- Guards a turning shaft coupling against fingers and loose cables inside a robot's body.
- Datum: the shaft's axis, and the upright face of a larger guard of 1.5 mm steel, which this piece joins and extends.
- That face has an opening 56 mm wide around the shaft. It reaches 28 mm above the axis and is open downwards.
- The coupling is 36 mm in diameter and runs from 2 to 58 mm in front of the face. Beyond it is smooth 14 mm shaft, for at least 24 mm. On one of the robot's two shafts a second such coupling follows, and runs on through the chassis wall.
- The floor lies 61 mm below the axis, and a chassis wall stands 111 mm in front of the face. The wall's top flange, 59 mm above the axis, reaches back to 83 mm from the face.
- Both guards are lowered together over the finished shaft line, and lift off the same way.
- 300 rpm. 600 a year.

Because the guard drops over a shaft already in place, it must be open below. That makes it a channel: 1.5 mm DC01, laser-cut, with two bends and no tool of its own.

Inside it is 58 mm wide and reaches 29 mm above the axis. Its end thus stands 1 mm outside the opening on three sides, and can be welded to the larger guard's face without narrowing the way for the coupling. The coupling has 11 mm of air above and at each side.

The sides run to 53 mm below the axis, 8 mm above the floor, which is too low for a finger. A thin cable that slips under lies on the floor, at least 35 mm below the coupling. Sides that ended 29 mm below the axis, 11 mm past the coupling's lowest point, would stop a cable lying against them, but would leave 32 mm above the floor for fingers and loose cables. As the sides are longer than the top is wide, the second bend takes a gooseneck punch, which sheet shops stock.

At 108 mm long the hood ends 3 mm from the chassis wall, which leaves no way in for a finger. A hood of 80 mm would pass the wall's flange by 3 mm as it is lowered, but its far end would be open, with 22 mm of air beside the shaft and the coupling only 22 mm inside. Where a second coupling follows, 29 mm of it would turn bare between the hood and the wall.

From 42 mm below the axis down, the sides start 3 mm in front of the face, to clear the base under the larger guard: its end is flush with the face, and its top lies 45 mm below the axis.

The wall's designer is asked for a notch in the flange, 67 mm wide and cut through the bend to the wall's face. The hood then drops past with 3 mm at each side and at its end; without the notch it cannot be fitted. The electronics tray that lies on this flange covers the hood's end, so it goes on after the guards and comes off before them.

CAD program (build123d, mm):

```python
"""Shaft hood. Welded to the larger guard's face, over the shaft's coupling.
The shaft's axis is x, and z points up. The face lies at x = -45, and the hood runs from it toward -x."""

from build123d import *

SKIN = 1.5
BOX = 80
HOOD_HALF = 29
HOOD_L = 108  # ends 3 from the chassis wall
HOOD_DOWN = 53  # the sides reach so far below the axis, 8 above the floor
FACE_DOWN, BASE_GAP = 42, 3  # from so far below the axis, the sides stand so far off the base under the larger guard
Z = Vector(0, 0, 1)


def nearest(things, point):
    return min(things, key=lambda thing: (thing.center() - Vector(point)).length)


def bent(line, t, r):
    """Section of a bent sheet: line runs along one face, the metal lies to its left, r is the inside radius."""
    line = [Vector(p) for p in line]
    lefts = [Z.cross((b - a).normalized()) for a, b in zip(line, line[1:])]
    other = [p + (a + b) * (t / (1 + a.dot(b))) for p, a, b in zip(line, [lefts[0], *lefts], [*lefts, lefts[-1]])]
    with BuildSketch() as section:
        Polygon(*line, *other[::-1], align=None)
        for p, q, a, b in zip(line[1:], other[1:], lefts, lefts[1:]):
            inner, outer = (q, p) if a.cross(b).Z > 0 else (p, q)
            fillet(nearest(section.vertices(), inner), r)
            fillet(nearest(section.vertices(), outer), r + t)
    return section.sketch


HOOD_FRONT = -BOX / 2 - 3.5 - SKIN  # the larger guard's face, from the middle of the 80 mm gearbox under that guard

with BuildPart() as hood:
    with BuildSketch(Plane.YZ.offset(HOOD_FRONT)):
        add(bent([(-HOOD_HALF, -HOOD_DOWN), (-HOOD_HALF, HOOD_HALF), (HOOD_HALF, HOOD_HALF), (HOOD_HALF, -HOOD_DOWN)], SKIN, SKIN))
    extrude(amount=-HOOD_L)
    with Locations((HOOD_FRONT, 0, -FACE_DOWN)):  # room for the base's end
        Box(2 * BASE_GAP, BOX, HOOD_DOWN, align=(Align.CENTER, Align.CENTER, Align.MAX), mode=Mode.SUBTRACT)

result = hood.part
```
